Two hand clamps stand side by side on this part, which spans the back of a mug press.

Requirements, measured from the middle of its top face:
- It fits between two side plates whose inner faces are 284 mm apart. Each plate offers two M6 clearance holes, 41 mm apart front to back and 11 mm below the top face.
- The clamps are centred 72 mm to the left and right. Each has a flat base, 60 mm front to back and 58 mm wide, with four M6 screws on a 41 × 41 mm square. The screws reach 7 mm below the base and are driven from above.
- Each clamp can push backward with 400 N, 39 mm above the top face.
- Indoor workshop use, in plain view; it must not rust.
- 3,000 are needed a year.

With both clamps at full load, each end carries 400 N, 50 mm above its screws. That is 20 N m, or about 490 N up and down on two screws 41 mm apart, which is little for M6.

A tray folded from 3 mm S235 does the job: 65 mm wide, 20 mm deep, 284 mm long and open below. Its ends are folded down too, so they bolt flat against the side plates, and the long walls stop 0.5 mm short of the plates. Corner reliefs let the four folds meet without tearing.

Three millimetres of sheet would hold only three M6 threads, so the top has eight 8.7 mm holes for clinch nuts. The nuts sit underneath, where tightening a screw pulls them against the sheet. With the sheet they use the full 7 mm of screw.

The blank is laser-cut, folded and drilled. The clinch nuts are then pressed into the bare steel, and their threads are masked while the tray is powder-coated. An open tray twists more than a closed box, and how far the clamps lean under load is still to be tested.

The part in CadQuery (millimetres):

```python
"""Rear beam."""

import cadquery as cq

PLATE_T, PLATE_R = 3, 3  # side plates and beams: thickness, inside bend radius
HALF = 142  # centre to a side plate's inner face
BEAM_H, BEAM_SCREW_DOWN = 20, 11
REAR_W = 65
REAR_PITCH = 41
STATION = 72  # centre to the middle of each clamp
CLINCH = {3: (4.2, 6.3, 1.5), 4: (5.4, 7.9, 2), 6: (8.7, 11, 4)}  # self-clinching nuts by thread: hole, body, height
SIDES = (-1, 1)


def folded(plane, along, span, reach, t, r):
    """A sheet that is folded down, to the inside radius r, at both ends of its span."""
    outer = (
        cq.Workplane(plane)
        .center(0, -BEAM_H / 2)
        .rect(span, BEAM_H)
        .extrude(reach, both=True)
        .edges(along)
        .edges(">Z")
        .fillet(r + t)
    )
    inner = (
        cq.Workplane(plane)
        .center(0, -(BEAM_H + t) / 2)
        .rect(span - 2 * t, BEAM_H - t)
        .extrude(reach, both=True)
        .edges(along)
        .edges(">Z")
        .fillet(r)
    )
    return outer.cut(inner)


BASE_HOLES = [(i * REAR_PITCH / 2, k * REAR_PITCH / 2) for i in SIDES for k in SIDES]
REAR_HOLES = [(x, s * STATION + y) for s in SIDES for x, y in BASE_HOLES]
width = REAR_W
pitch = REAR_PITCH
top_holes = REAR_HOLES
thread = 6

t, bend = PLATE_T, PLATE_T + PLATE_R
y = HALF - t / 2

corners = (
    cq.Workplane("XY")
    .pushPoints([(0, s * HALF) for s in SIDES])
    .box(width, 2 * bend, 2 * bend)
)
# below their bends the ends fill the channel
ends = (
    cq.Workplane("XY", origin=(0, 0, -BEAM_H))
    .pushPoints([(0, s * y) for s in SIDES])
    .box(width - 2 * t - 1, t, BEAM_H - bend - 0.5, centered=(True, True, False))
)
screw_holes = (
    cq.Workplane("XZ")
    .pushPoints([(s * pitch / 2, -BEAM_SCREW_DOWN) for s in SIDES])
    .circle(6.6 / 2)
    .extrude(HALF, both=True)
)

tray = (
    folded("XZ", "|Y", width, HALF - 0.5, t, PLATE_R)
    .cut(corners)
    .union(folded("YZ", "|X", 2 * HALF, width / 2 - bend, t, PLATE_R))
    .union(ends)
    .cut(screw_holes)
    .copyWorkplane(cq.Workplane("XY"))
    .pushPoints(top_holes)
    .hole(CLINCH[thread][0], t)
)

result = tray
```
